Inside a 20 mm stainless bore, this ring keeps an aluminium piston of 19.4 mm from touching the wall as it slides 10 mm each way, 5 million times. It lies in a gap 4.8 mm wide between two flanges, where a 17 mm ledge 0.8 mm wide at each side supports it and a 16 mm magnet fills the middle. A side load of 10 N on the rod's tip reaches it as about 13 N; the air may be damp, at -10 to 60 °C, and one per cylinder makes 20,000 a year.

PA6 slides on steel without scoring it, and injection moulding suits a small ring of even wall. It is 19.8 mm outside, so it touches the bore while the aluminium is still clear, and 17 mm inside to sit on the ledges.

Nylon swells in damp air. A closed ring that grew by 1% would use up the whole 0.2 mm of play, so the ring is split by a 1.5 mm gap that can close instead.

The width of 4.5 mm leaves 0.3 mm of float between the flanges and still covers at least part of both ledges. Parting line and gate lie on an end face, so the sliding face has neither flash nor scar.

The model, in CadQuery:

```python
"""Wear ring."""

import cadquery as cq

BORE = 20
BAND_BORE = 17
BAND_W = 4.5
BAND_PLAY = 0.2
BAND_SPLIT = 1.5

ring = (
    cq.Workplane("XY")
    .circle((BORE - BAND_PLAY) / 2)
    .circle(BAND_BORE / 2)
    .extrude(BAND_W / 2, both=True)
)
split = cq.Workplane("XY").box(BORE, BAND_SPLIT, 2 * BAND_W, centered=(False, True, True))

result = ring.cut(split)
```
